A wheel pushes table tennis balls up a vertical channel, one per stroke. Between strokes something must keep the row from sinking back. Datum: the centre of the fixing screw; heights upward, and sideways distances from the channel's middle plane.

- Seat: a flat vertical face, 25 mm from the middle plane, that reaches 3.5 mm above and below the screw. Ribs 8.1 mm apart run from 6 mm below the screw to 6 mm above it. The screw is a 4.2 mm tapping screw.
- Balls: 40.0 to 40.6 mm, 2.7 g, centred on the middle plane.
- Each stroke lifts the lowest ball of the row until its centre is 70 mm above the screw. It may sink back by 15 mm at most.
- The row is nine balls, 0.24 N.
- A rising ball should meet less than 1 N.
- It works on every ball thrown, up to 80 a minute, in dry air.
- 4,000 are needed a year.

A one-way stop that gives by a third of a ball, at every throw, suits a leaf spring. It leans upward into the channel, so a rising ball wipes it aside and a sinking one lands on its tip.

The leaf is 38 mm long and bent 28° off its foot. Its tip stands 39.5 mm above the screw and 7 mm from the middle plane. A ball rests there with its centre at 58 mm, after sinking 12 mm.

A passing ball pushes the tip aside by 13 mm, but it presses on the leaf lower down first. The 0.2 by 7.8 mm strip bends from the seat's upper edge. The largest ball presses hardest 22 mm along from there, where it pushes the leaf 4.6 mm aside, which takes 3 × 1,000 N mm² × 4.6 / 22³ = 1.3 N. At 26 mm it still takes 1.2 N, and the strip at the seat's edge sees the most, about 600 MPa. Only hard spring strip bears that repeatedly, hence 301 stainless. Where the ball presses hardest the leaf leans by 10°, so with friction of 0.25 on both sides of the ball, the ball meets 1.3 × (0.17 + 2 × 0.25) = 0.9 N on its way up, just under the 1 N allowed. The row loads the leaf nearly along its length, where it would buckle at about 1.5 N, six times the row's weight.

The blank is laser-cut with its 4.4 mm hole, then bent. The ribs keep its foot from turning.

The model, in FreeCAD:

```python
"""Ball catch. A pawl in the column. A rising ball bends it aside with up to 1.3 N; the row then stands on its tip and loads it along its length.
The two balls below it ride on the wheel, and go back with it when it reverses.
The origin is the screw's centre on the seat; x points up, and z from the seat into the channel."""

import math
import FreeCAD as App
import Part
from FreeCAD import Vector

CATCH_L = 38
CATCH_RISE = 28
CATCH_FOOT = 6
CATCH_HOLE = 4.4
LEAF_T, LEAF_W, LEAF_R = 0.2, 7.8, 0.8


def slope(angle):
    return math.tan(math.radians(angle))


def polar(r, angle, centre=(0, 0)):
    return centre[0] + r * math.cos(math.radians(angle)), centre[1] + r * math.sin(math.radians(angle))


CATCH_LINE = [(1 - CATCH_FOOT, 0), (CATCH_FOOT, 0), polar(CATCH_L, CATCH_RISE, (CATCH_FOOT, 0))]


def point(p):
    """A point of the profile, on the leaf's side at -y."""
    return Vector(p[0], -LEAF_W / 2, p[1])


start, corner, tip = CATCH_LINE
outer = LEAF_R + LEAF_T
centre = (corner[0] - outer * slope(CATCH_RISE / 2), outer)

# The bend's start, middle and end, on the lower and the upper face
lower = [point(polar(outer, angle - 90, centre)) for angle in (0, CATCH_RISE / 2, CATCH_RISE)]
upper = [point(polar(LEAF_R, angle - 90, centre)) for angle in (0, CATCH_RISE / 2, CATCH_RISE)]
start_low, start_top = point(start), point((start[0], LEAF_T))
tip_low, tip_top = point(tip), point(polar(LEAF_T, CATCH_RISE + 90, tip))

profile = Part.Wire([
    Part.LineSegment(start_low, lower[0]).toShape(),
    Part.Arc(*lower).toShape(),
    Part.LineSegment(lower[2], tip_low).toShape(),
    Part.LineSegment(tip_low, tip_top).toShape(),
    Part.LineSegment(tip_top, upper[2]).toShape(),
    Part.Arc(*reversed(upper)).toShape(),
    Part.LineSegment(upper[0], start_top).toShape(),
    Part.LineSegment(start_top, start_low).toShape(),
])
leaf = Part.Face(profile).extrude(Vector(0, LEAF_W, 0))

result = leaf.cut(Part.makeCylinder(CATCH_HOLE / 2, LEAF_T))
Part.show(result)
```
